A removable cover closes the lower end of an inspection robot and carries its charging block. Datum: panel's middle, z from the pit floor, mm.
- The side skins leave a gap 405 wide, starting at z 35.
- A corner light is glued to each side skin between z 62 and 92, and reaches in over the cover's face as far as x ±182. Its top curves down from z 92 at the cover's edge to z 66 at that end.
- Frame bars lie directly behind it, centred on z 75 and z 277.5 and 25 high. The lower one has M5 nuts at (±92, 70).
- The panel above starts at z 279, lies outside this one and can hold its top edge.
- Charging block, 228 × 125 about (0, 161): four 4.2 mm screws from inside, 196 × 93 apart. Its fittings and lugs reach back through the cover within 128 × 68 about (0, 173).
- Two ultrasonic sensors with M22 threads at (±163, 221).
- A bumper is glued on below z 62; its lead, in an 8 mm bush, enters at (100, 50).
- Drips and splashes; 40 a year.

Everything on this cover is a hole or a notch in a flat sheet, so it is laser cut from 2 mm 5052 with no bends and no tooling. The frame bars behind keep it flat.

It is 403 mm wide, which leaves a 1 mm seam to each side skin, and runs from z 35 to z 290. The top 11 mm tuck under the panel above and are clamped there. Two M5 screws at the bottom are then enough, and the joint laps like a roof tile, so drips run off outside.

The 128 × 68 mm opening lets the block's fittings and cable lugs through; the block covers it from outside. Its four screws come from inside through 4.5 mm holes, so none shows or can be undone from the pit. The sensors sit in 22.5 mm holes and the bumper's bush in an 8 mm one. There are no other holes: none is needed, and each would let drips in behind the sheet.

The corner lights lie 19.5 mm over each side edge, and would trap a cover with straight edges until the side skins are off. So each side edge has a notch 20.5 mm wide, from z 61.5 to z 92.3 at the edge, its top curving down with the light and 0.5 to 1 mm clear of it. A square notch would leave a hole above the lower frame bar, which ends at z 87.5, and let splashes in. The cover then comes straight out once its two screws and the panel above are off.

The part in CadQuery (millimetres):

```python
"""Charging panel, seen from outside: x from its middle, y up from the pit floor (the brief's z), z out of the sheet from its inner face."""

import cadquery as cq

CLEARANCE = 35
SKIN = 2  # sheet of shells, panels and bands
LOWER_PANEL_W = 403
SILL_SCREW_X = 92
SEAM = 1
BUMPER_TOP = 62  # the corner lights stand on this level
LIGHT_AT, LIGHT_R = (204, 66), (22, 26)  # ellipse down which a corner light's top curves: centre and half axes
SONAR_X = 163
SONAR_Z = 221
CHARGER_Z = 161
RECESS, RECESS_Y = (128, 68, 12), 12
CHARGER_SCREWS = (196, 93)
PANEL_THREAD = 22  # buttons, antennas and sensors sit in 22 mm control holes
TUBE = 25
SILL_Z = 75
RAIL_Z = 277.5
PANEL_SCREW_DROP = 5
CLEAR = {2.5: 2.9, 3: 3.4, 4: 4.5, 5: 5.5, 6: 6.6, 8: 9}

END_PORT = (100, 50)
LEAD_HOLE_D = 8


def bar_screw_spots(bar_z):
    return [(k * SILL_SCREW_X, bar_z - PANEL_SCREW_DROP) for k in (-1, 1)]


def lower_panel(top):
    return (
        cq.Workplane("XY", origin=(0, CLEARANCE, 0))
        .box(LOWER_PANEL_W, top - CLEARANCE, SKIN, centered=(True, False, False))
        .edges("|Z")
        .fillet(2)
        .faces(">Z")
        .workplane(origin=(0, 0, 0))
        .pushPoints(bar_screw_spots(SILL_Z))
        .hole(CLEAR[5])
        .pushPoints([(-SONAR_X, SONAR_Z), (SONAR_X, SONAR_Z)])
        .hole(PANEL_THREAD + 0.5)
        .pushPoints([END_PORT])
        .hole(LEAD_HOLE_D)
    )


def make_charging_panel():
    """Its top edge is clamped under the upper panel."""
    # notches, so that the cover comes straight out past the corner lights
    notches = (
        cq.Workplane("XY")
        .pushPoints([(-LIGHT_AT[0], LIGHT_AT[1]), LIGHT_AT])
        .ellipse(LIGHT_R[0] + SEAM, LIGHT_R[1] + SEAM / 2)
        .extrude(SKIN)
        .cut(
            cq.Workplane("XY", origin=(0, -SEAM / 2, 0))
            .box(2 * LOWER_PANEL_W, BUMPER_TOP, SKIN, centered=(True, False, False))
        )
    )
    recess = (
        cq.Workplane("XY", origin=(0, CHARGER_Z + RECESS_Y, 0))
        .box(RECESS[0], RECESS[1], SKIN, centered=(True, True, False))
        .edges("|Z")
        .fillet(6)
    )
    return (
        lower_panel(RAIL_Z + TUBE / 2)
        .cut(notches)
        .cut(recess)
        .faces(">Z")
        .workplane(origin=(0, CHARGER_Z, 0))
        .rarray(*CHARGER_SCREWS, 2, 2)
        .hole(CLEAR[4])
    )


result = make_charging_panel()
```
